- One common washer for eight shaft and pin ends in a circuit breaker's drive. It keeps levers, gears and straps from sliding off.
- Each end has a central M12 thread, 24 mm deep, and an M12 x 25 hexagon bolt holds the washer.
- On six shafts the washer bears on a lever, disc or gear with a hexagonal hole. The largest hole is 41 mm across flats and 47 mm over its rounded corners. Each shaft ends short of the outer face, by 0.2 to 4 mm, so the washer must bridge the hole. The 4 mm is at a 41 mm hexagon.
- On two 36 mm crank pins it sits on the pin's end and retains a strap whose bush is 40 mm outside. The strap's eye is 66 mm across; do not stand out beyond it.
- Torque goes through the hexagons, not through the washer.
- Damp air in a beam and a cabinet outdoors.
- 2400 a year.

Eight ends of different sizes could each have their own washer, but one size that covers the largest hole serves them all and cannot be mixed up in assembly.

The 41 mm hexagon sets the diameter. Its corners reach 47 mm, so at 56 mm the washer still rests on 4.5 mm of steel at each corner and about 7.5 mm at the flats. On the crank pins the same disc covers the whole end of the 40 mm bush and overlaps the strap, and it stays inside the 66 mm eye.

The hole is 13.5 mm, the usual clearance for M12. The washer is cut by laser from 10 mm S355 plate. It is tumbled to take off the burrs, so that it lies flat, and zinc plated against the damp.

The 41 mm hole sets the thickness too. An M12 bolt of class 8.8 at its usual 80 N m pulls with 33 kN or more, but a 5 mm plate gives way into a dish at about 23 kN, and where the shaft ends 4 mm short the bolt cannot be drawn tight. At 10 mm the plate bears about 90 kN.

The thicker washer needs a longer bolt. An M12 x 25 reaches only 11 mm into the thread of the shaft that ends 4 mm short. The bolts' designer is asked for M12 x 30, which reaches 16 mm there and at most 20 mm elsewhere, within the 24 mm of thread.

The thicker washer also moves the bolt's head 5 mm out. On the middle pole's shaft the head then stands 167.5 mm in front of the pole's axis, but the opening in the beam through which the pole is lowered ends at 165 mm. So this washer and its bolt are fitted once the pole stands in the beam, through the hand hole in front of the shaft. Tape holds the levers on the shaft until then.

CAD program (build123d, mm):

```python
"""End washer."""

from build123d import *

Z = Vector(0, 0, 1)
ON_BASE = (Align.CENTER, Align.CENTER, Align.MIN)
CUT = Mode.SUBTRACT
CLEAR = {4: 4.5, 5: 5.5, 6: 6.6, 8: 9, 10: 11, 12: 13.5, 16: 18, 20: 22}
END_WASHER_T = 10  # bridges a 41 mm hexagonal hole under the pull of an M12 bolt


def boss(d, length, places=((0, 0, 0),), along=Z, mode=Mode.ADD):
    with Locations(*[Plane(Vector(*p), z_dir=along).location for p in places]):
        Cylinder(d / 2, length, align=ON_BASE, mode=mode)


def bore(d, length, places=((0, 0, 0),), along=Z):
    boss(d, length, places, along, CUT)


inside = CLEAR[12]
outside = 56
length = END_WASHER_T

with BuildPart() as part:
    boss(outside, length)
    bore(inside, length)

result = part.part
```
